- Centre contact of a two-pole swivel in an appliance cord: 2.5 A, 120 V, turning without end.
- Datum: the pin's tip.
- The tip runs in a fixed 2.7 mm guide hole, 3 mm long, and must find it at assembly.
- A sprung strip presses on the pin's side with 1.2 N, 10.7 mm from the tip.
- From 13 mm on, a rigid plastic plug is moulded round the pin. The pin must not slide in it.
- The other pole is a ring with a 6 mm bore round the same axis, from 14.5 to 23 mm.
- A stranded 18 AWG core arrives from behind and is soldered on before moulding. Its insulating tube butts against the pin's end, 19 mm from the tip.
- 200,000 a year.

The pin is C260 brass, which conducts, solders and can be cold headed. One blow makes the outer shape from wire, and tumbling smooths it for the sliding contact.

The shank is 2.5 mm across, 0.2 less than the guide hole, and its tip tapers by 0.4 mm a side to find the hole. The pin is 19 mm long.

At the rear a collar, 3.6 mm across and 1 mm long, locks it in the moulded plug. The collar is only 1.44 times the wire, so one blow is enough, and it leaves 1.2 mm all round to the other pole's ring.

A drill then sinks a solder cup, 1.3 mm across and 3.5 mm deep, which takes the stranded core in line with the pin. The wall round the cup is 0.6 mm: 2.5 A over 3.6 mm² is 0.7 A/mm², so it stays cool.

The model, in CadQuery:

```python
"""Contact pin."""

import cadquery as cq

PIN_D, PIN_X, PIN_HEAD, CUP_D, CUP_L = 2.5, (21.5, 40.5), 3.6, 1.3, 3.5  # the cup takes an 18 AWG core
PIN_L = PIN_X[1] - PIN_X[0]
PIN_PROFILE = [(0, 0), (PIN_D / 2 - 0.4, 0), (PIN_D / 2, 0.6), (PIN_D / 2, PIN_L - 1), (PIN_HEAD / 2, PIN_L - 1), (PIN_HEAD / 2, PIN_L),
               (CUP_D / 2, PIN_L), (CUP_D / 2, PIN_L - CUP_L), (0, PIN_L - CUP_L)]


def make_contact_pin():
    """Along z, from its tip."""
    return cq.Workplane("XZ").polyline(PIN_PROFILE).close().revolve(360, (0, 0, 0), (0, 1, 0))


result = make_contact_pin()
```
